A worm gearbox hangs on the inside of a lift mast's side wall, and that wall is only 4 mm steel. Design the piece between them.

The datum is the gearbox's output axis, square to the wall. The gearbox face is 120 mm square. It has a spigot 70 mm across and 3 mm long, and four M8 threads on an 85 mm circle, at 45° to the vertical. Screws come from outside through the wall. The face may stand 6 to 11 mm inside the wall.

The mast's foot plate lies 65 mm below the axis. A rail stands 93 mm behind it, and a weld seam runs 93 mm ahead of it. The chain wheel runs 121 mm inside the wall and pulls upward with 3 kN at most, at 92 N m. Your piece stays in the mast for life. 200 a year.

The pull is the hard part, not the torque. With the face 10 mm inside the wall, 3 kN acts 111 mm from it and tips the gearbox with 333 N m. A 4 mm wall would flex under that and let the chain wheel lean.

I weld in a plate of S235, 10 mm thick. Alone it is (10/4)³, about 16 times, as stiff as the wall. It is 168 mm long, so it reaches 24 mm past the gearbox at each end and spreads the load, yet stays 9 mm clear of rail and seam. It stands on the foot plate, where it is welded as well, and ends 65 mm above the axis.

A 70.3 mm hole takes the spigot, which centres the gearbox, so the four 9 mm screw holes only have to clamp. The outline and the large hole are laser-cut and the screw holes drilled. Between them and the large hole 2.8 mm of metal remains.

CAD program (OpenSCAD, mm):

```openscad
// Mast doubler. The gearbox's output axis runs along x at y = 304, z = 365, and the wall's inner face lies at x = -121.
// x points into the mast, y to the rear, z up.

$fn = 96;

CLEAR_M8 = 9;

DECK_Z = 290;
MAST_X = 125;
MAST_T = 4;
FOOT_PLATE_T = 10;
MAST_Z = DECK_Z + FOOT_PLATE_T;
MAST_IN = MAST_X - MAST_T;
LIFT_Y = 304;
LIFT_Z = 365;
GEARBOX_H = 120;
DOUBLER_T = 10;
PILOT_D = 70;
LIFT_MOTOR_SCREW_R = 42.5;
LIFT_MOTOR_SCREW_ANGLES = [45, 135, 225, 315];


module through(d, reach = 20) {
    rotate([0, 90, 0])
        cylinder(d = d, h = 2 * reach, center = true);
}


module doubler() {
    difference() {
        translate([-MAST_IN, LIFT_Y - 84, MAST_Z])
            cube([DOUBLER_T, 2 * 84, LIFT_Z + GEARBOX_H / 2 + 5 - MAST_Z]);

        translate([-MAST_IN, LIFT_Y, LIFT_Z]) {
            for (a = LIFT_MOTOR_SCREW_ANGLES)
                rotate([a, 0, 0])
                    translate([0, LIFT_MOTOR_SCREW_R, 0])
                        through(CLEAR_M8);
            through(PILOT_D + 0.3);
        }
    }
}

doubler();
```
